We need the rod that carries force out of a gripper's dry motor tube into the sea. Datum: the tube's front end, forward positive, gripper open.

- Inside, a turning M4 stainless lead screw ends at +0.5 mm. The rod is its nut and must not bottom.
- An O-ring for a 6.35 mm rod lies from −2.4 to 0, in a nose with a 6.5 mm bore. Behind −4.6 the bore is 9 mm; that step is the stop for "open".
- Outside, two link forks leave a 2.9 mm gap and are driven by a 3 mm cross pin at +32.4. Nothing may reach past +37.

Closing pulls the rod back 10.8 mm. Force is 200 N, 350 at its peak, and the sea adds 95 N inward. The links keep the rod from turning. It is fitted through the nose from behind, past the O-ring. 400 a year.

The rod is a nut at one end, a seal surface in the middle and a tongue in salt water at the other. Phosphor bronze suits all three: it runs well on a stainless screw and resists the sea. It is turned, and polished for the seal.

It is 43 mm long. An 8.5 mm collar at the inner end meets the nose's step when open. The M4 thread is 19 mm deep: the screw engages 7.1 mm when open and 17.9 mm when shut, so it never bottoms. The full 6.35 mm diameter runs past the seal over the whole stroke.

The outer end is first turned down to 5.5 mm, then milled to a tongue 2.6 mm thick. Its sharp edges so pass through the O-ring without touching it, and a rounded 15 degree cone behind them spreads the ring.

The pin hole is the weakest section: at least (4.85 − 2.98) × 2.6 = 4.9 mm², or 91 MPa when the motor's 350 N and the sea's 95 N pull together.

The part in CadQuery (millimetres):

```python
"""Push rod. z points forward from its inner end, which lies 6.6 behind the tube's front end when the gripper is open."""

from math import cos, radians, sin, tan
import cadquery as cq

SIDES = (-1, 1)


def lean(height, degrees):
    return height * tan(radians(degrees))


PIN_D = 3
PUSH_D = 6.35
PUSH_COLLAR = (8.5, 2)
TONGUE_T = 2.6
TONGUE_L = 8
PUSH_L, PUSH_PIN_Z = 43, 39
TONGUE_D, LEAD_IN_Z, LEAD_IN_ANGLE, LEAD_IN_R = 5.5, 28.5, 15, 4
BLEND_Z, BLEND_D = LEAD_IN_Z + LEAD_IN_R * sin(radians(LEAD_IN_ANGLE)), PUSH_D - 2 * LEAD_IN_R * (1 - cos(radians(LEAD_IN_ANGLE)))
PIN_TIGHT = PIN_D - 0.02

# Round body with its blind bore
push = (
    cq.Workplane("XZ")
    .moveTo(4 / 2, 0)
    .lineTo(PUSH_COLLAR[0] / 2 - 0.3, 0)
    .lineTo(PUSH_COLLAR[0] / 2, 0.3)
    .lineTo(PUSH_COLLAR[0] / 2, PUSH_COLLAR[1])
    .lineTo(PUSH_D / 2, PUSH_COLLAR[1])
    .lineTo(PUSH_D / 2, LEAD_IN_Z)
    .tangentArcPoint((BLEND_D / 2, BLEND_Z), relative=False)
    .lineTo(TONGUE_D / 2, BLEND_Z + lean((BLEND_D - TONGUE_D) / 2, 90 - LEAD_IN_ANGLE))
    .lineTo(TONGUE_D / 2, PUSH_L - 0.4)
    .lineTo(TONGUE_D / 2 - 0.4, PUSH_L)
    .lineTo(0, PUSH_L)
    .lineTo(0, 21)
    .lineTo(3.3 / 2, 20.4)
    .lineTo(3.3 / 2, 19)
    .lineTo(4 / 2, 19)
    .close()
    .revolve(360, (0, 0), (0, 1))
)

# Flats of the tongue
flats = (
    cq.Workplane("XY", origin=(0, 0, PUSH_PIN_Z - TONGUE_L))
    .pushPoints([(0, s * (TONGUE_T + PUSH_D) / 2) for s in SIDES])
    .rect(2 * PUSH_D, PUSH_D)
    .extrude(PUSH_L - PUSH_PIN_Z + TONGUE_L)
)

# Pin hole across the tongue
pin_hole = (
    cq.Workplane("XZ", origin=(0, 0, PUSH_PIN_Z))
    .circle(PIN_TIGHT / 2)
    .extrude(PUSH_D, both=True)
)

result = push.cut(flats).cut(pin_hole)
```
